The upper end of a prosthetic leg's leaf spring needs a fitting that lets it pivot between the ears of a moving cap. The datum is the pivot axis; x runs along the leaves toward their middle, y outward from the leg.

- Three 2 mm leaves with foil between them make a pack 6.5 mm thick, centred at y = 8.4. They are at most 20 mm wide here.
- The inner leaf ends at x = -1.9 and is to be held fast. It brings the thrust: 1,000 N at each step, 1,500 N at most.
- The other two end 1.5 mm short and slide by 1 and 2 mm. A further 0.25 mm foil lies outside the pack.
- Two flanged bushes, 8 mm outside, go 7 mm in from each side. Their flanges are 12 mm across and 1 mm thick.
- The cap's ears are 28.4 mm apart, and its wall is 6.3 mm behind the pivot. The fitting swings 14 degrees.
- Dry running, outdoors; 400 a year.

Only one leaf may be fixed, so a pocket suits better than a clamp: the inner leaf stands on its floor in adhesive while the other two slide. The pocket is 12 mm deep and 6.9 mm high, which is the pack, the extra foil and 0.15 mm of play. It is 22.6 mm wide, so that its 1.3 mm corner radii lie beside the leaves.

The body is 26 mm wide; with both flanges it fills 28 of the 28.4 mm between the ears. Round the pivot it has a 6 mm radius, which clears the cap's wall by 0.3 mm as it swings. The lips are 3.2 mm thick inside and 2.2 outside. Only about 1 mm of metal is left between pocket and bore, the price of keeping the leaves close to the pivot, so that spot needs watching in the fatigue test.

It is milled from 7075 plate: the outline and bore from the side, the pocket from its mouth.

The part in OpenSCAD (millimetres):

```openscad
// Upper eye.

$fn = 96;
eps = 0.01;

UPPER_PIVOT = [18, 254.5];  // in the leg's own axes, x forward and z up; the part itself is drawn from the pivot
EDGE = 0.5;  // lead-ins and broken edges
FINE_EDGE = 0.3;
SLIP = 0.05;
LEAF_T = 2;
LEAF_TONGUE = 20;
LEAF_START = [24.3, 260.3, -60];  // in the same axes: x, z and heading of the pack's centre line, level with the inner leaf's end
FOIL_T = 0.25;
EYE_W = 26;
EYE_R = 6;
EYE_DEPTH = 12;
EYE_FLOOR = 2.5;
EYE_LIPS = [3.2, 2.2];
EYE_CORNER = 1.5;
EYE_PLAY = 0.15;  // the upper eye's pocket; its corners lie beside the tongues
EYE_SLOT_R = 1.3;
PIVOT_BUSH = [8, 8, 12, 1];  // outside, length, flange, flange thickness
LEAF_HALF = 1.5 * LEAF_T + FOIL_T;  // of the three leaves together

// Where the leaf's end lies from its pivot: along the leaf, and outward from the leg.
function eye_seat(end, pivot) =
    let (dx = end[0] - pivot[0], dz = end[1] - pivot[1], a = end[2])
    [dx * cos(a) + dz * sin(a), abs(dz * cos(a) - dx * sin(a))];

UPPER_SEAT = eye_seat(LEAF_START, UPPER_PIVOT);
EYE_SLOT = [LEAF_TONGUE + 2 * EYE_SLOT_R, 2 * LEAF_HALF + FOIL_T + EYE_PLAY];
EYE_SLOT_OUT = UPPER_SEAT[1] - LEAF_HALF - SLIP + EYE_SLOT[1] / 2;  // its middle, from the pivot

// The outline drawn taut round circles [x, y, radius].
module belt(wheels) {
    hull()
        for (w = wheels)
            translate([w[0], w[1]]) circle(r = w[2]);
}

module upper_eye_outline() {
    along = UPPER_SEAT[0];
    r = EYE_CORNER;
    mouth = along + EYE_DEPTH;
    inner = EYE_SLOT_OUT - EYE_SLOT[1] / 2 - EYE_LIPS[0];
    outer = EYE_SLOT_OUT + EYE_SLOT[1] / 2 + EYE_LIPS[1];
    belt([
        [0, 0, EYE_R],
        [mouth - r, inner + r, r],
        [mouth - EDGE, outer - EDGE, EDGE],
        [along - EYE_FLOOR + 2 * r, outer - 2 * r, 2 * r]
    ]);
}

// End fitting of the leaves; z is the pivot, x runs toward the middle of the leaf.
module eye() {
    bore_r = PIVOT_BUSH[0] / 2;
    difference() {
        linear_extrude(EYE_W, center = true) children();
        cylinder(r = bore_r, h = EYE_W + 2 * eps, center = true);
        for (side = [0, 1])
            mirror([0, 0, side])
                translate([0, 0, EYE_W / 2 - FINE_EDGE])
                    cylinder(r1 = bore_r, r2 = bore_r + FINE_EDGE + eps, h = FINE_EDGE + eps);
    }
}

difference() {
    eye() upper_eye_outline();
    translate([UPPER_SEAT[0], EYE_SLOT_OUT, 0])
        rotate([90, 0, 90])
            linear_extrude(EYE_DEPTH + 1)
                offset(r = EYE_SLOT_R)
                    square([EYE_SLOT[1] - 2 * EYE_SLOT_R, EYE_SLOT[0] - 2 * EYE_SLOT_R], center = true);
}
```
